Closes the drawer of a robot cleaner that holds dust and water, and houses its air filter. Origin: robot's middle on the floor; x left, y rearward, z up; mm. 60,000 yearly.

1. Tub: x -101 to 101, y from 65.1; left of x 65 it starts at y 123. Walls 1.6 to 2 thick, tops at z 68.2; only the rear wall, an arc of inside radius 171.7, rises to z 70.6 behind the part. Tank: x -99 to -61.6, to y 138. Dust chamber: x -60 to 63, to y 152. Notches in the walls: for the outlet at x 63 to 65, y 79.2 to 116.8, down to z 50.8; for a connector at y 123, x 82 to 98; for a hose's rubber grommet, which the part squeezes, at y 138, x -70 to -64.
2. Nothing above z 71.
3. Filter stack: 70 x 46, corners 7, 13.5 high, middle at (25, 99). Air rises through it and leaves at x 65 into a foam ring, y 68 to 118 and z 50 to 70.8, open from y 81 to 115, z 53 to 64.
4. Filter lid: top 73 x 49 x 2, with a tab 12 wide reaching to x -17; sinks 5 into the well, sealing on its wall.
5. Filler plug: 14 across, head 22 x 2, tab 10 wide reaching 19 forward.
6. Latch: 28 wide at the rear middle, from y 160. A spring lifts its flange, 33.6 wide, against the part's underside.
7. 2,000 Pa suction, 21 N on the chamber's roof. No leaks; the tank must breathe.

Dust, water and clean air must stay apart, so the part is one ABS moulding, welded to the tub round the tank and the dust chamber. Two places have no weld: at the hose the roof squeezes the rubber grommet, and the upright sides of the block round the outlet only stand in their notch. The foam ring lies over their seams, but the duct behind it is open from y 70 to 116, so at the front seam, y 79.2, nothing presses the foam on, and suction can draw dust past the filter. Both seams must be filled with ABS cement after welding. Ridges 0.8 mm wide and 0.4 mm high follow the middle of the tub's walls and melt into them. A lip inside the tank locates the top first.

The roof is 2 mm thick. The filter's well hangs from it and stiffens it over the dust chamber. The filter stands on a ledge at z 39.5, so its clean side is at 39.5 + 13.5 = 53, the lower edge of the outlet. The outlet passes below the lid's plug, so the lid's seal has an unbroken wall. A slide forms this tunnel.

The block round the outlet is 37.3 mm wide, 0.15 mm less on each side than its notch in the tub, 37.6 mm. Without this play, and with 0.6° of draft, a block only 0.1 mm too wide jams 0.05 / tan 0.6° = 4.8 mm high and holds the ridges off the walls. The ridge under the block is 36.9 mm long, because the notch narrows to 37.2 mm at its foot. The play leaves each upright seam 0.15 mm wide for the cement.

Lid and plug lie in recesses and end no higher than the roof, because only 0.4 mm is free above it. Finger wells 11 mm deep beside them let their tabs be lifted.

The tank breathes through a drilled 0.6 mm hole, too fine for water to run out. The rear edge is notched 28.8 mm wide for the latch.

CAD program (CadQuery, mm):

```python
"""Bin top."""

import math
import cadquery as cq

DRAFT = 0.6
THIN = 1.8
CHAMFER = 0.4
BODY_R, LEAN = 175.4, 1.8  # the wall at the floor plate; it leans in toward the top
PLATE_Z = 12.5
LATCH_W = 28
BAY_X = 101.7
BAY_LEFT_X = 65.7
BAY_Y = 63.2
BAY_WING_Y = 122.3
BIN_RIM = 68.6
BIN_TOP = 70.6
BIN_PLAY = 0.7
BIN_WALL = 2
BIN_X, BIN_LEFT_X, BIN_Y, BIN_WING_Y = BAY_X - BIN_PLAY, BAY_LEFT_X - BIN_PLAY, BAY_Y + 1.9, BAY_WING_Y + BIN_PLAY
TANK_X, TANK_Y, GALLERY_R, GALLERY_Y, PARTITION, BIN_LEAD_IN = -60, 138, 161, 152, 1.6, (2.4, 3.6)
WELD_RIDGE = (0.8, 0.4)  # width and height of the energy director under the top, drawn before the horn melts it down
FILTER_X = (-10, 60)
FILTER_Y = (76, 122)
FILTER_CORNER = 7
FILTER_Z = 39.5
OUTLET_Y = (81, 115)
OUTLET_Z = (53, 66.8)
SPOUT_PLAY = 0.15  # on each side of the outlet's block, so that it can't jam in its notch and hold the weld open
LID_DEPTH = 5
FINGER_DEPTH = 9
FILL_AT, FILL_D, PLUG_D, VENT_AT, VENT_D = (-80, 106), 14, 22, (-88, 125), 0.6
PLUG_TAB = (10, 19)
LINK_X = 90
LINK_W = 16
LATCH_Y = 160


def wall_r(z):
    """The outer wall's radius at a height."""
    return BODY_R - (z - PLATE_Z) * math.tan(math.radians(LEAN))


def tapered(plan, z0, z1, angle=DRAFT):
    """An extrusion with draft: the outline (x0, x1, y0, y1, corner radius) stands at z0 and narrows toward z1."""
    x0, x1, y0, y1, radius = plan
    sketch = cq.Sketch().rect(x1 - x0, y1 - y0)
    if radius:
        sketch = sketch.vertices().fillet(radius)
    plane = cq.Plane(origin=((x0 + x1) / 2, (y0 + y1) / 2, z0), xDir=(1, 0, 0), normal=(0, 0, z1 - z0))
    return cq.Workplane(plane).placeSketch(sketch).extrude(abs(z1 - z0), taper=angle)


def prism(plan, z0, z1):
    return tapered(plan, z0, z1, 0)


def block(x0, x1, y0, y1, z0, z1):
    return cq.Workplane(origin=(x0, y0, z0)).box(x1 - x0, y1 - y0, z1 - z0, centered=False)


def rod(at, d, z0, z1):
    return cq.Workplane(origin=(*at, z0)).circle(d / 2).extrude(z1 - z0)


def post(at, d, z0, z1, angle=DRAFT):
    """A boss or core pin, d across at z0, narrowing toward z1."""
    height = abs(z1 - z0)
    end_r = d / 2 - height * math.tan(math.radians(angle))
    return cq.Workplane(obj=cq.Solid.makeCone(d / 2, end_r, height, cq.Vector(*at, z0), cq.Vector(0, 0, (z1 - z0) / height)))


def lead_in(at, d, z, inward):
    """The chamfer at the mouth of a bore that runs up (1) or down (-1) from z."""
    return post(at, d + 2 * CHAMFER, z, z + inward * (CHAMFER + 0.1), 45)


def spout(end, low, wall=THIN):
    """The block round the outlet; it stands with play in a notch of the tub, and is welded to its foot."""
    plan = (FILTER_X[1] - 1, end, OUTLET_Y[0] - wall + SPOUT_PLAY, OUTLET_Y[1] + wall - SPOUT_PLAY, 0)
    return tapered(plan, BIN_RIM, low - wall)


def filter_room(grow=0):
    return FILTER_X[0] - grow, FILTER_X[1] + grow, FILTER_Y[0] - grow, FILTER_Y[1] + grow, FILTER_CORNER + grow


def finger_well(grow=0, end=-THIN - 0.3):
    """Beside the filter lid, under its tab."""
    middle = sum(FILTER_Y) / 2
    return FILTER_X[0] - 18 - grow, FILTER_X[0] + end + grow, middle - 8 - grow, middle + 8 + grow, 3 + grow


def bin_outlet():
    """The tunnel from the clean side of the filter; it passes under the seat of the lid's O-ring."""
    plane = cq.Plane(origin=(BIN_LEFT_X, sum(OUTLET_Y) / 2, sum(OUTLET_Z) / 2), xDir=(0, 1, 0), normal=(-1, 0, 0))
    tunnel = (
        cq.Workplane(plane)
        .rect(OUTLET_Y[1] - OUTLET_Y[0], OUTLET_Z[1] - OUTLET_Z[0])
        .extrude(BIN_LEFT_X - FILTER_X[1] + 2, taper=DRAFT)
    )
    return tunnel.cut(prism(filter_room(THIN + 0.3), BIN_RIM - LID_DEPTH, BIN_RIM))


def plug_well(grow=0):
    """Ahead of the filler plug, under its tab."""
    x, y = FILL_AT
    return x - 7 - grow, x + 7 + grow, y - 30 - grow, y - PLUG_D / 2 - 1 + grow, 3 + grow


def ridge(z, *points):
    """An energy director under a face at z, along the middle of the walls that it melts into."""
    half, high = WELD_RIDGE[0] / 2, WELD_RIDGE[1]
    solids = []
    for a, b in zip(points, points[1:]):
        run = cq.Vector(*b, 0) - cq.Vector(*a, 0)
        plane = cq.Plane(origin=(*a, z), xDir=(-run.y, run.x, 0), normal=run)
        solids.append(
            cq.Workplane(plane)
            .workplane(offset=-0.1)
            .polyline([(-half, 0), (-0.1, -high), (0.1, -high), (half, 0)])
            .close()
            .extrude(run.Length + 0.2)
            .val()
        )
    return solids


def weld_ridges():
    right, left, front, wing = BIN_WALL / 2 - BIN_X, BIN_LEFT_X - BIN_WALL / 2, BIN_Y + BIN_WALL / 2, BIN_WING_Y + BIN_WALL / 2
    between, tank, rear, r = TANK_X - PARTITION / 2, TANK_Y + PARTITION / 2, GALLERY_Y + PARTITION / 2, GALLERY_R + PARTITION / 2 + 0.1
    notch = OUTLET_Y[0] - THIN + SPOUT_PLAY + 0.3, OUTLET_Y[1] + THIN - SPOUT_PLAY - 0.3

    def on_arc(value):
        return math.sqrt(r * r - value * value)

    return cq.Workplane().newObject(
        ridge(BIN_RIM, (between, tank), (-on_arc(tank), tank), (right, on_arc(right)), (right, front), (left - 2, front), (left, front + 3), (left, notch[0]))
        + ridge(BIN_RIM, (between, front), (between, on_arc(between)), (-on_arc(rear), rear), (on_arc(rear), rear), (left, on_arc(left)), (left, notch[1]))
        + ridge(BIN_RIM, (left, wing), (LINK_X - LINK_W / 2 - 1, wing))
        + ridge(BIN_RIM, (-right, wing), (-right, 136))
        + ridge(OUTLET_Z[0] - THIN, (left, notch[0]), (left, notch[1]))
    )


def bin_top_moulding():
    top = (
        cq.Workplane(origin=(0, 0, BIN_RIM))
        .polyline([
            (-BIN_X, BIN_Y),
            (BIN_LEFT_X - BIN_LEAD_IN[0], BIN_Y),
            (BIN_LEFT_X, BIN_Y + BIN_LEAD_IN[1]),
            (BIN_LEFT_X, BIN_WING_Y),
            (BIN_X, BIN_WING_Y),
            (BIN_X, 200),
            (-BIN_X, 200),
        ])
        .close()
        .extrude(BIN_TOP - BIN_RIM)
        .intersect(rod((0, 0), 2 * (wall_r(BIN_TOP) - 2.1), 0, 80))
    )

    # Filter well with its spout, and the sunk seat of the filler plug
    collar = prism(filter_room(3.5), BIN_RIM - THIN, BIN_RIM).intersect(block(-50, BIN_LEFT_X - BIN_WALL - 0.2, 0, 200, 0, 80))
    top = (
        top.union(collar)
        .union(tapered(filter_room(THIN + 0.3), BIN_RIM, FILTER_Z - 1.5))
        .union(spout(BIN_LEFT_X - 0.05, OUTLET_Z[0]))
        .union(tapered(finger_well(THIN), BIN_RIM, BIN_RIM - FINGER_DEPTH - THIN))
        .union(post(FILL_AT, PLUG_D + 4.4, BIN_RIM, BIN_RIM - 2.2))
        .union(post(FILL_AT, FILL_D + 3.6, BIN_RIM, BIN_RIM - 6))
        .union(tapered(plug_well(THIN), BIN_RIM, BIN_RIM - FINGER_DEPTH - THIN))
    )

    # The weld: its ridges, and a lip that locates the top in the tank
    x0, x1, y0 = BIN_WALL + 0.15 - BIN_X, TANK_X - PARTITION - 0.15, BIN_Y + BIN_WALL + 0.15
    lip = (
        prism((x0, x1, y0, TANK_Y, 2.2), BIN_RIM - 2, BIN_RIM)
        .cut(prism((x0 + 1.2, x1 - 1.2, y0 + 1.2, TANK_Y, 1), 0, BIN_RIM))
        .cut(block(-200, 0, 118, 200, 0, BIN_RIM))
    )
    top = top.union(lip).union(weld_ridges())

    top = (
        top.cut(prism(filter_room(1.7), BIN_RIM, BIN_TOP))
        .cut(prism(finger_well(end=5), BIN_RIM, BIN_TOP))
        .cut(tapered(finger_well(), BIN_RIM, BIN_RIM - FINGER_DEPTH))
        .cut(tapered(filter_room(0.3), BIN_RIM, FILTER_Z))
        .cut(tapered(filter_room(0.8), BIN_RIM, BIN_RIM - 1.2, 30))
        .cut(prism(filter_room(-1.9), 0, FILTER_Z))
        .cut(bin_outlet())
    )
    x, y = FILL_AT
    return (
        top.cut(rod(FILL_AT, PLUG_D + 0.6, BIN_RIM - 0.2, BIN_TOP))
        .cut(rod(FILL_AT, FILL_D, 0, BIN_TOP))
        .cut(lead_in(FILL_AT, FILL_D, BIN_RIM - 0.2, -1))
        .cut(tapered(plug_well(), BIN_TOP, BIN_RIM - FINGER_DEPTH))
        .cut(block(x - PLUG_TAB[0] / 2 - 0.5, x + PLUG_TAB[0] / 2 + 0.5, y - PLUG_TAB[1], y, BIN_RIM - 0.2, BIN_TOP))
        .cut(block(-LATCH_W / 2 - 0.4, LATCH_W / 2 + 0.4, LATCH_Y - 0.4, 180, BIN_RIM, BIN_TOP))
    )


top = bin_top_moulding()
top = top.cut(rod(VENT_AT, VENT_D, BIN_RIM, BIN_TOP))  # lets air into the tank, and is too fine for water to run out

result = top
```
